A cart's drive wheel slides on to a keyed 15 mm axle, and this part keeps it there. The hub's outer boss is 36 mm in diameter, with its face 13 mm inside the wheel's outer plane; the axle ends 1.5 mm below that face and has an M6 thread 16 mm deep in its end. Sideways the wheel pulls with at most 470 N, when half the laden cart (580 N) skids at a friction of 0.8; fitters take the wheel off for tyre changes, and 400 are needed a year.

The axle stops 1.5 mm short of the boss, so a disc across the boss pulls the hub home without ever bottoming on the axle. I make it 36 mm in diameter, the same as the boss, which gives it the whole face to bear on.

It is 6 mm thick so that a countersunk M6 head can sink flush. The countersink is 3.4 mm deep and leaves 2.6 mm of full thickness round the 6.6 mm hole. There 470 N makes a shear of 470/(π × 6.6 × 2.6) = 9 MPa, little for 6061-T6. The disc ends 7 mm inside the wheel's outer plane, where nothing can catch it.

A simple round part like this is turned and countersunk from bar. The outer rim has a 0.5 mm chamfer for the fitter's fingers.

The part in CadQuery (millimetres):

```python
"""Hub washer."""

import cadquery as cq

CLEAR = {3: 3.4, 4: 4.5, 5: 5.5, 6: 6.6, 8: 9, 10: 11}  # ISO 273 medium
SINK = 2.24  # ISO 10642 head over thread
LEAD_IN = 0.5
BOSS_D = 36
HUB_WASHER_T = 6
d = BOSS_D
thickness = HUB_WASHER_T
screw = 6

washer = (
    cq.Workplane("XY")
    .circle(d / 2)
    .extrude(thickness)
    .faces(">Z")
    .edges()
    .chamfer(LEAD_IN)
    .faces(">Z")
    .workplane()
    .cskHole(CLEAR[screw], SINK * screw, 90)
)

result = washer
```
